In a 12 V, 108 A power module, the output end of the main board loses about 14 W. Two of these pieces, soldered in beside the rectifiers, help it to pass that heat into the air. Datum: centre of the piece's hole, on the board's top.
- The hole is a slot 5.3 × 1.55 mm, its length across the airflow, in a 1.6 mm board. Up to 2 mm may stand out below.
- Air flows from front to back at up to 40 °C.
- Room: 6 mm to each side, 1.5 mm behind, 20 mm in front, 31 mm high.
- Behind stands the transformer, 31.5 mm high. It covers the full width of one piece and about 4 mm of the other's.
- Capacitors stand on the board from 10 mm in front; keep the lowest 17 mm free there.
- It is live, on the low-voltage output side.
- Volume: 200,000 a year, two in each module.

Heat has to climb from a solder joint into moving air, which calls for copper: 1.0 mm strip, stamped and bent in a progressive die, then tinned so that it solders.

The piece is a U, 9.6 mm wide. Its two fins stand along the airflow, so they add surface and block little of the passage. They rise to 29.5 mm. The web that joins them stops at 10 mm, and air passes above it. Behind one of the two pieces this air meets the transformer and has to turn aside, so that piece will cool less well than the other.

Below 17.5 mm the fins reach 9 mm forward, short of the capacitors. Above that they reach 16 mm, over the capacitors' tops. Both faces of both fins give about 1,170 mm².

A leg 5.6 mm wide lifts the U 3 mm off the board. Its tab, 4.4 × 1.0 mm, passes the slot and stands 1.2 mm out below for the solder. Until it is soldered, the leg alone wouldn't hold the bar upright: the weight lies about 6 mm in front of the 1 mm thick leg, and the tab has 0.55 mm of play in the slot. The bar would tip onto the capacitors, whose tops may be only 0.5 mm below the fins. So each fin has a toe, 2 mm long and 3 mm high, that stands on the board from 7 to 9 mm in front. The weight then lies between leg and toes, and the bar needs no fixture.

The toes are as live as the rest of the bar, and solder mask alone is no sure insulation. The board's designer is asked to keep 3 × 3 mm under each toe free of parts and of all copper but the bar's own. The middles of these two places lie 8 mm in front and 4.3 mm to each side.
 How much heat the bar takes from the board is to be tested.

CAD program (CadQuery, mm):

```python
"""Rectifier bar. Soldered in at the rectifiers' drains; its two fins stand along the air's way."""

import cadquery as cq

BEND_R = 0.8
PCB_T = 1.6
PIN_OUT = PCB_T + 1.2
BUS_T, BUS_W, BUS_H, BUS_WEB, BUS_LIFT = 1, 9.6, 29.5, 10, 3  # the rectifiers' bars
BUS_REACH, BUS_STEP = (9, 16), 17.5  # their fins are longer above the capacitors
TOE_L = 2  # a toe under each fin keeps the loose bar upright for soldering
LEAD_D, LEAD_TAB = BUS_T / 0.8, 5
ABOVE = (True, True, False)


def trough(width, back, r):
    """Makes a block from the fins' ends to back, rounded at its two back corners."""
    return (
        cq.Workplane("XY", origin=(0, -high, BUS_LIFT))
        .box(width, high + back, BUS_H - BUS_LIFT, centered=(True, False, False))
        .edges("|Z and >Y")
        .fillet(r)
    )


def span(u0, u1, v0, v1):
    """Makes a cutter across the bar from a rectangle between its four sides."""
    return (
        cq.Workplane("YZ")
        .moveTo(u0, v0)
        .rect(u1 - u0, v1 - v0, centered=False)
        .extrude(BUS_W, both=True)
    )


low, high = BUS_REACH
bar = (
    trough(BUS_W, BUS_T / 2, BEND_R + BUS_T)
    .cut(trough(BUS_W - 2 * BUS_T, -BUS_T / 2, BEND_R))
    .cut(span(-BUS_T - BEND_R, BUS_T, BUS_WEB, BUS_H))
    .cut(span(-high, -low, 0, BUS_STEP))
)
foot = cq.Workplane("XY").box(BUS_W - 2 * (BUS_T + BEND_R + 0.2), BUS_T, BUS_LIFT, centered=ABOVE)
toes = (
    cq.Workplane("XY")
    .pushPoints([(side * (BUS_W - BUS_T) / 2, TOE_L / 2 - low) for side in (-1, 1)])
    .box(BUS_T, TOE_L, BUS_LIFT, centered=ABOVE)
)
lead = cq.Workplane("XY", origin=(0, 0, -PIN_OUT)).box(
    LEAD_TAB - LEAD_D / 2, LEAD_D * 0.8, PIN_OUT, centered=ABOVE
)

result = bar.union(foot).union(toes).union(lead)
```
